Customers fit their own position sensor to our valve, and this bracket holds it. Origin: an M2 threaded hole, 6 mm deep, in the flat front of the aluminium housing. Directions are right, up and out from that flat.

- A 2 mm dowel stands 3.5 mm out of the flat, 7.2 mm above the origin.
- The flat ends 3.5 mm to the left.
- A moving target ends 8.4 mm to the right, between 0.2 and 1.7 mm out. It travels 2.5 mm upwards, and the bracket must not touch it.
- The sensor's two M1.6 screws run left to right. With the bracket at mid-setting they lie 5.2 mm down and 2.8 mm out, and 7.8 mm up and 8.7 mm out.

The sensor must shift at least 0.5 mm up and down to set its switching point, without tilting. It weighs a few grams. Make 300 a year.

An angle does this: a base on the flat and an arm standing out from it for the sensor. The load is only a few grams, so it is milled from 6061 and anodised.

The base is 6.6 mm wide and 4 mm thick, and stays just inside the flat's left edge. Two upright slots give 0.7 mm of travel each way. The lower one is 2.2 mm wide for the M2 screw. The upper one is 2.05 mm wide on the 2 mm dowel, so the bracket slides without tilting. A 5.3 mm counterbore lets the screw's head travel too. It leaves only 0.65 mm of wall on the free side, thinning to an edge at the chamfered rim, which I accept because that wall carries nothing.

The arm is 3.7 mm thick, reaches 10.5 mm out and ends 7.0 mm to the right, 1.4 mm clear of the target. It runs below the base to carry the lower sensor hole, with a 1.5 mm radius in that corner.

The model, in OpenSCAD:

```openscad
// Sensor bracket.

$fn = 96;
eps = 0.01;

FIT = 0.05;  // play of the upper slot on the dowel, added to the slot's width
EDGE = 0.3;  // broken edges
DOWEL_UP = 7.2;
DOWEL_D = 2;
BASE_W = 6.6;
BASE_T = 4;
BASE_LOW = -3.4;
BRACKET_TOP = 9.8;
BASE_CHAMFER = 0.8;
ARM_T = 3.7;
ARM_L = 10.5;
ARM_LOW = -6.9;
ARM_CHAMFER = 1.2;
BRACKET_CLEAR = 2.2;
BRACKET_CBORE = 5.3;
BRACKET_CBORE_H = 2.4;
ADJUST = 0.7;  // the bracket slides so far each way on its two slots, to set the switching point
SENSOR_SCREW = 1.6;
SENSOR_HOLES = [[-5.2, 2.8], [7.8, 8.7]];
BRACKET_R = 1.5;
ARM_X = BASE_W / 2;
BRACKET_SLOTS = [[0, BRACKET_CLEAR], [DOWEL_UP, DOWEL_D + FIT]];  // height, width

module base() {
    difference() {
        translate([-ARM_X, BASE_LOW, 0])
            cube([BASE_W + eps, BRACKET_TOP - BASE_LOW, BASE_T]);
        translate([-ARM_X, (BASE_LOW + BRACKET_TOP) / 2, BASE_T])
            rotate([0, 45, 0])
                cube([BASE_CHAMFER * sqrt(2), BRACKET_TOP - BASE_LOW + 1, BASE_CHAMFER * sqrt(2)], center = true);
    }
}

module arm() {
    difference() {
        translate([ARM_X, ARM_LOW, 0])
            cube([ARM_T, BRACKET_TOP - ARM_LOW, ARM_L]);
        for (y = [ARM_LOW, BRACKET_TOP])
            translate([ARM_X + ARM_T / 2, y, ARM_L])
                rotate([45, 0, 0])
                    cube([ARM_T + 1, ARM_CHAMFER * sqrt(2), ARM_CHAMFER * sqrt(2)], center = true);
    }
}

// fillet in the corner between base and arm
module corner_fillet() {
    translate([ARM_X - BRACKET_R, BASE_LOW - BRACKET_R, 0])
        linear_extrude(BASE_T)
            difference() {
                square(BRACKET_R + eps);
                circle(BRACKET_R);
            }
}

// slot along y, with its walls leaning out from r1 to r2
module slot(y, z, h, r1, r2) {
    hull()
        for (dy = [-ADJUST, ADJUST])
            translate([0, y + dy, z])
                cylinder(h = h, r1 = r1, r2 = r2);
}

module screw_head() {
    r = BRACKET_CBORE / 2;
    rotate_extrude()
        polygon([
            [0, BASE_T - BRACKET_CBORE_H],
            [r, BASE_T - BRACKET_CBORE_H],
            [r, BASE_T - 0.2],
            [r + 0.2 + eps, BASE_T + eps],
            [0, BASE_T + eps]
        ]);
}

// the screw holes end at the arm's face and leave the corner fillet whole
module sensor_holes() {
    difference() {
        for (p = SENSOR_HOLES)
            translate([ARM_X - eps, p[0], p[1]])
                rotate([0, 90, 0])
                    cylinder(h = ARM_T + 2 * eps, d = SENSOR_SCREW);
        translate([ARM_X - 1, BASE_LOW - BRACKET_R + eps, 0])
            cube([1, BRACKET_R, BASE_T]);
    }
}

difference() {
    union() {
        base();
        arm();
        corner_fillet();
    }
    for (s = BRACKET_SLOTS)
        slot(s[0], -eps, BASE_T + 2 * eps, s[1] / 2, s[1] / 2);
    slot(DOWEL_UP, BASE_T - EDGE, EDGE + eps, (DOWEL_D + FIT) / 2, (DOWEL_D + FIT) / 2 + EDGE + eps);
    screw_head();
    sensor_holes();
}
```
